Design the piece that carries both front castors of a 178 kg laden robot; 300 are needed a year. From a datum on the ground midway between the swivel axes, these stand at y = -125 and 125. Each castor's top plate, 77 long and 67 across, ends at z = 92 and takes four M6 screws on 61.5 x 51.5; the wheel trails its swivel axis by 22 and sweeps a radius of 55. The load on one castor can reach 600 N. The steel floor is 3 thick and its upper face is at z = 55; it has a round well for each castor and two slots for tenons, 20.4 across the robot and 3.4 along it, centred 60.5 behind the swivel axes at y = ±60. The frame's side walls, at y = 112 to 114 either side, will be welded on top. Two voltage converters also sit on top, on M4 screws at x = ±42, y = ±44, and two thin leads must pass fore and aft at y = 0, z = 70.

The castors need a flat seat 37 mm above the floor, with room to swivel beneath it. A channel gives both: 3 mm mild steel, laser-cut and folded twice, 124 long and 330 wide, with its legs welded to the floor. The legs' inner faces stand 59 mm from the swivel axes, 4 mm clear of the castors' sweep.

The load is short of leverage. Each side wall stands only 11 to 13 mm from a swivel axis. With the wheel trailing toward one leg, that leg takes 600 × 81 / 118 = 412 N. Between castor plate and leg the top sees 412 N × 20.5 mm over 67 mm of width, about 84 MPa, so 3 mm is enough.

Two tenons on the rear leg locate the channel in the floor before welding. The holes in the top are sized for M6 and M4 clinch nuts, because 3 mm is too thin for good threads. A 16 mm hole through both legs passes the leads. Bare, its laser-cut edges would chafe them, so each leg's hole takes a push-in rubber grommet for 3 mm plate, with an 11 mm bore: room for two leads of up to 5 mm each. The grommets go in after welding and before the leads.

CAD program (CadQuery, mm):

```python
"""Castor bridge."""

import cadquery as cq

CLINCH = {3: (4.2, 6.3, 1.5), 4: (5.4, 7.9, 2), 5: (6.4, 8.7, 2), 6: (8.7, 11, 4)}  # hole, body, height
FLOOR_Z, FLOOR_T = 52, 3
FLOOR_TOP = FLOOR_Z + FLOOR_T
TENON = 20
CROSS_TENON_Y = 60
BRIDGE_T, BRIDGE_L, BRIDGE_W, BRIDGE_HOLE, BRIDGE_HOLE_Z = 3, 124, 330, 16, 70
CASTOR_Y = 125
CASTOR_H = 92
CASTOR_HOLES = (61.5, 51.5)
BRIDGE_TOP = CASTOR_H + BRIDGE_T
CONVERTER_Y = 44
CONVERTER_SCREWS = 84
ON = (True, True, False)
SIDES = (1, -1)  # left, right


def grid(pitch, centre=(0, 0)):
    """The four corners of a hole pattern."""
    return [(centre[0] + i * pitch[0] / 2, centre[1] + j * pitch[1] / 2) for i in SIDES for j in SIDES]


CONVERTER_SPOTS = grid((CONVERTER_SCREWS, 2 * CONVERTER_Y))

leg = BRIDGE_L / 2
inside = (
    cq.Workplane("XY", origin=(0, 0, FLOOR_TOP))
    .box(BRIDGE_L - 2 * BRIDGE_T, BRIDGE_W, CASTOR_H - FLOOR_TOP, centered=ON)
    .edges("|Y and >Z")
    .fillet(BRIDGE_T)
)
tenons = (
    cq.Workplane("XY", origin=(0, 0, FLOOR_Z))
    .pushPoints([(BRIDGE_T / 2 - leg, s * CROSS_TENON_Y) for s in SIDES])
    .box(BRIDGE_T, TENON, FLOOR_T, centered=ON)
)
bridge = (
    cq.Workplane("XY", origin=(0, 0, FLOOR_TOP))
    .box(BRIDGE_L, BRIDGE_W, BRIDGE_TOP - FLOOR_TOP, centered=ON)
    .edges("|Y and >Z")
    .fillet(2 * BRIDGE_T)
    .cut(inside)
    .union(tenons)
    .faces(">Z")
    .workplane(origin=(0, 0, BRIDGE_TOP))
    .pushPoints([p for s in SIDES for p in grid(CASTOR_HOLES, (0, s * CASTOR_Y))])
    .hole(CLINCH[6][0], BRIDGE_T)
    .faces(">Z")
    .workplane(origin=(0, 0, BRIDGE_TOP))
    .pushPoints(CONVERTER_SPOTS)
    .hole(CLINCH[4][0], BRIDGE_T)
)
# for a rubber grommet in each leg, bore 11, which passes the two thin leads
bridge = bridge.cut(
    cq.Workplane("YZ", origin=(0, 0, BRIDGE_HOLE_Z)).circle(BRIDGE_HOLE / 2).extrude(leg, both=True)
)

result = bridge
```
